This piece closes the rear of a flying-wing drone's body and carries its pusher motor. Coordinates are in mm, with x to the left of the centre plane, y aft and z up.

- Continue the body's aerofoil and flanks behind y 135; trailing edge at y 311.
- Fit permanently to the body, whose collar is 112 x 30, 6 long and centred at z 3.
- Take an angled motor plate: its round face, radius 12, bears at y 312 about an axis at z -1. Its tongue, 16 wide, lies under z -14.4, with M3 screws at y 291 and 301.
- Clear four motor screws on a 16 mm circle. Three leads enter 9 mm right of the axis.
- Carry 11 N of forward thrust and 0.18 N m.
- Take a receiver cover, 31 x 44, underneath. Its seat is centred at x 42, y 205, z -14.3 and rises 5 degrees toward the rear, with M2 screws 36 apart along that slope. The receiver on it, 25 x 25, stands 8 into the tail.
- Let cooling air out.
- 40 a year, for outdoor use.

Thrust arrives on a small circle at the end of a thin trailing edge, so the load path comes first. A cone grows out of the upper and lower skins to a 12 mm radius at the motor plate. Under it a solid keel, 16 mm wide, takes the plate's tongue and two M3 inserts. The thrust presses the plate against the end face, but friction there holds only about 0.02 N m. The tongue and its screws take the motor's torque: 0.18 N m over the 8 mm from the screws to the tongue's edge is 23 N, or 11 N a screw, which the inserts hold easily.

The rest is a PA12 powder print with a 0.85 mm skin and two ring frames, because weight this far aft upsets the balance. It is printed standing on its front bulkhead. Two ports there, 48 x 14 mm, let powder out of the flanks.

The socket for the collar has 0.25 mm of room all round for glue. Five slots, 26 x 4 mm, let the air out underneath. The motor's leads run through a channel in the cone.

The model, in CadQuery:

```python
"""Tail."""

import math
import cadquery as cq

UP = (0, 0, 1)
AFT = (0, 1, 0)
AHEAD = (0, -1, 0)
OUT = (1, 0, 0)
FAR = 600  # beyond the aircraft
CENTRE = (71, -224.5, 311, 0.135, 1)
ROOT = (142, -62.5, 179, 0.11, 0)
CREASE_X = CENTRE[0]
ROOT_X = ROOT[0]
CAMBER, REFLEX = 0.185, 0.78  # the mean line crosses the chord at 78%, which trims the tailless wing
TRAILING_EDGE = 1.0
TAIL_SKIN = 0.85
WEB = 1.2
RIB = 0.9
END_RIB = 2
TAIL_RING = (RIB, 5, 0.9)
PRINT_PLAY = 0.5
INSERT_HOLE_L = 5.5
M3_INSERT_D = 4
M2_INSERT_D = 3
M2_BOSS = 6.4
SPLIT_Y = 135  # bonded seam between body and tail, which fit the printer one at a time
SPIGOT, SPIGOT_L, SPIGOT_Z = (112, 30, 10), 6, 3  # width, height, corner radius
FLANK_PORT = (100, 1.5, 48, 14)  # x, z, length, height
TAIL_FRAMES = (180, 240)
TAIL_WINDOWS = [(160, 1.5, 30, 22), (210, -0.5, 48, 14)]
VENT_PITCH, VENT = 10, (26, 4)
OUTLET_Y = 210
DUCT_TOP = -8
GPS_AT, GPS_TILT = (42, 205, -14.3), 5  # on a cover under the tail, away from the battery's leads
GPS_BAY, GPS_COVER, GPS_SCREWS = (-13.5, 13.5, -13.5, 13.5), (-15.5, 15.5, -22, 22), [(0, -18), (0, 18)]
MOTOR_PCD = 16
MOTOR_HOLES = [(MOTOR_PCD / 2 * math.cos(a), MOTOR_PCD / 2 * math.sin(a)) for a in map(math.radians, range(45, 360, 90))]
LEAD_R, LEAD_PITCH = 9, 1.8  # where the three phase leads leave the motor's foot
PUSHER_Z = -1
FAIRING = [(235, 9.3), (312, 12)]  # y, radius
FAIRING_END, FAIRING_R = FAIRING[1]
WALL_T = 2
WALL_DROP = 13.4
WALL_TONGUE = (16, 29)
WALL_SCREWS = (13, 23)
WALL_CENTRE_HOLE = 6
PUSHER_Y = FAIRING_END + WALL_T


def skin_point(station, turn):
    """A point of a station's airfoil: turn runs from -1 (trailing edge, below) through 0 (nose) to 1."""
    x, nose, tail, thickness, rise = station
    chord, u = tail - nose, turn ** 2
    half = 5 * thickness * chord * (0.2969 * u ** 0.5 - 0.126 * u - 0.3516 * u ** 2 + 0.2843 * u ** 3 - 0.1036 * u ** 4)  # NACA four-digit
    mean = CAMBER * chord * u * (1 - u) * (1 - u / REFLEX) + rise * (1 - u)
    return cq.Vector(x, nose + u * chord, mean + math.copysign(half + TRAILING_EDGE / 2 * u, turn))


def airfoil(station, wall=0, last=1, toward=None):
    """A station's section, or what lies a wall's thickness inside it where the skin runs on toward another station."""
    points = []
    for turn in (k / 20 * math.sqrt(last) for k in range(-20, 21)):
        point = skin_point(station, turn)
        if wall:
            along = skin_point(station, turn + 0.001) - skin_point(station, turn - 0.001)
            inward = cq.Vector(0, along.z, -along.y).normalized()
            lean = (skin_point(toward, turn) - point).dot(inward) / (toward[0] - station[0]) if toward else 0
            point = point + inward * (wall * math.hypot(1, lean))
        points.append(point)
    skin = cq.Edge.makeSpline(points, parameters=list(range(len(points))))
    return cq.Wire.assembleEdges([skin, cq.Edge.makeLine(points[-1], points[0])])


def opposite(station):
    return (-station[0], *station[1:])


def lofted(*sections):
    return cq.Workplane(obj=cq.Solid.makeLoft(list(sections), True))


def body_form():
    return lofted(*map(airfoil, (opposite(ROOT), opposite(CENTRE), CENTRE, ROOT)))


def centre_room(wall, last=0.9, half=CREASE_X):
    return lofted(*(airfoil((x, *CENTRE[1:]), wall, last) for x in (half, -half)))


def flank_room(skin):
    return lofted(airfoil(CENTRE, skin, 0.965, ROOT), airfoil(ROOT, skin, 0.965, CENTRE))


def block(x0, x1, y0, y1, z0, z1):
    return cq.Workplane().box(x1 - x0, y1 - y0, z1 - z0, centered=False).translate((x0, y0, z0))


def rod(start, way, d, length):
    return cq.Workplane(cq.Plane(start, normal=way)).circle(d / 2).extrude(length)


def bore(mouth, way, d, length, lead_in):
    """A hole with a lead-in chamfer at its mouth."""
    cone = cq.Solid.makeCone(d / 2 + lead_in, d / 2, lead_in, cq.Vector(mouth), cq.Vector(way))
    return rod(mouth, way, d, length).union(cq.Workplane(obj=cone))


def insert_hole(mouth, way, d=M3_INSERT_D):
    return bore(mouth, way, d, INSERT_HOLE_L, 0.3)


def across(x):
    """The plane of a rib: its x is the aircraft's y, its y the aircraft's z."""
    return cq.Workplane("YZ", origin=(x, 0, 0))


def athwart(y, z=0):
    """The plane of a frame: its x and y are the aircraft's x and z, and it faces ahead."""
    return cq.Workplane("XZ", origin=(0, y, z))


def rounded(width, height, corner):
    return cq.Sketch().rect(width, height).vertices().fillet(corner)


def vents(y):
    return (
        cq.Workplane("XY", origin=(0, y, DUCT_TOP))
        .rarray(VENT_PITCH, 1, 5, 1)
        .slot2D(*VENT, 90)
        .extrude(-30)
    )


def cover_prism(plane, outline, z0, z1, grow=0):
    """A cover or its opening: from and to along the plane's x, and along its y."""
    a0, a1, b0, b1 = outline
    return (
        cq.Workplane(plane)
        .workplane(offset=z0)
        .center((a0 + a1) / 2, (b0 + b1) / 2)
        .placeSketch(rounded(a1 - a0 + 2 * grow, b1 - b0 + 2 * grow, 2 + grow))
        .extrude(z1 - z0)
    )


def bulkhead(y):
    """The wall on the tail's side of the seam, with a powder port in each flank."""
    x, z, length, height = FLANK_PORT
    return (
        athwart(y)
        .rect(FAR, FAR)
        .pushPoints([(x, z), (-x, z)])
        .slot2D(length, height)
        .extrude(-WEB)
    )


def spigot(grow, y0, y1):
    width, height, corner = SPIGOT
    return (
        athwart(y0, SPIGOT_Z)
        .placeSketch(rounded(width + 2 * grow, height + 2 * grow, corner + grow))
        .extrude(y0 - y1)
    )


def hollow(skin, ring, frames, windows):
    """The room in the centre section and both flanks, less the ring frames and the pierced webs under the creases."""
    thick, depth, last = ring
    core = centre_room(depth, last, CREASE_X + 1)
    room = centre_room(skin, 0.99, CREASE_X - WEB)
    for y in frames:
        room = room.cut(block(-FAR, FAR, y - thick / 2, y + thick / 2, -FAR, FAR).cut(core))
    flank = flank_room(skin).cut(block(ROOT_X - END_RIB, FAR, -FAR, FAR, -FAR, FAR))
    for y, z, length, height in windows:
        window = rounded(length, height, min(length, height) / 3)
        flank = flank.union(across(CREASE_X).center(y, z).placeSketch(window).extrude(-WEB))
    return room.union(flank).union(flank.mirror("YZ"))


def fairing_cone(wall=0, end=FAIRING_END):
    (y0, r0), (y1, r1) = FAIRING
    r_end = r0 + (r1 - r0) * (end - y0) / (y1 - y0)
    return cq.Workplane(obj=cq.Solid.makeCone(r0 - wall, r_end - wall, end - y0, cq.Vector(0, y0, PUSHER_Z), cq.Vector(AFT)))


tilt = math.radians(GPS_TILT)
GPS_PLANE = cq.Plane(GPS_AT, OUT, (0, -math.sin(tilt), math.cos(tilt)))
GPS_SEATS = [GPS_PLANE.toWorldCoords((a, b, 0)) for a, b in GPS_SCREWS]

keel_z, keel_y, keel_half = PUSHER_Z - WALL_DROP, PUSHER_Y - WALL_TONGUE[1] - 1, WALL_TONGUE[0] / 2
room = (
    hollow(TAIL_SKIN, TAIL_RING, TAIL_FRAMES, TAIL_WINDOWS)
    .union(fairing_cone(WEB, keel_y + 1))
    .cut(block(-FAIRING_R - 1, FAIRING_R + 1, keel_y, FAR, -FAR, FAR))
    .cut(bulkhead(SPLIT_Y))
    .cut(spigot(PRINT_PLAY / 2 + WEB, SPLIT_Y, SPLIT_Y + SPIGOT_L))
    .cut(cover_prism(GPS_PLANE, GPS_COVER, -10, WEB, WEB))
)
for p in GPS_SEATS:
    room = room.cut(rod(p, GPS_PLANE.zDir, M2_BOSS, INSERT_HOLE_L + 1))

# keel for the firewall's tongue
keel = (
    cq.Workplane("YZ")
    .polyline([(keel_y - 30, -6), (keel_y, keel_z), (FAIRING_END - 2, keel_z), (FAIRING_END, keel_z + 2), (FAIRING_END, -6), (keel_y, -3)])
    .close()
    .extrude(keel_half, both=True)
)
tail = (
    body_form()
    .union(fairing_cone())
    .union(keel)
    .cut(room)
    .cut(block(-FAR, FAR, -FAR, SPLIT_Y, -FAR, FAR))
    .cut(spigot(PRINT_PLAY / 2, SPLIT_Y, SPLIT_Y + SPIGOT_L))
    .cut(vents(OUTLET_Y))
    .cut(cover_prism(GPS_PLANE, GPS_COVER, -10, 0, PRINT_PLAY / 2))
    .cut(cover_prism(GPS_PLANE, GPS_BAY, -10, WEB + 1))
)
for p in GPS_SEATS:
    tail = tail.cut(insert_hole(p, GPS_PLANE.zDir, M2_INSERT_D))

# room for the motor's screw heads and shaft end, and the way of its leads, whose connectors leave by the middle
for x, z in MOTOR_HOLES:
    tail = tail.cut(rod((x, FAIRING_END, PUSHER_Z + z), AHEAD, 6, 2.2))
tail = tail.cut(rod((0, FAIRING_END, PUSHER_Z), AHEAD, WALL_CENTRE_HOLE, 4))
tail = tail.cut(rod((0, FAIRING_END - 4, PUSHER_Z), AHEAD, 13, FAIRING_END - keel_y))
lead_l = FAIRING_END - keel_y + 6
leads = (
    athwart(FAIRING_END, PUSHER_Z)
    .center(-LEAD_R, 0)
    .slot2D(2 * LEAD_PITCH + 2.4, 2.4, 90)
    .extrude(lead_l)
    .union(athwart(FAIRING_END, PUSHER_Z).center(-LEAD_R / 2, 0).rect(LEAD_R, 2.4).extrude(lead_l))
)
tail = tail.cut(leads)
for d in WALL_SCREWS:
    tail = tail.cut(insert_hole((0, PUSHER_Y - d, keel_z), UP))

result = tail
```
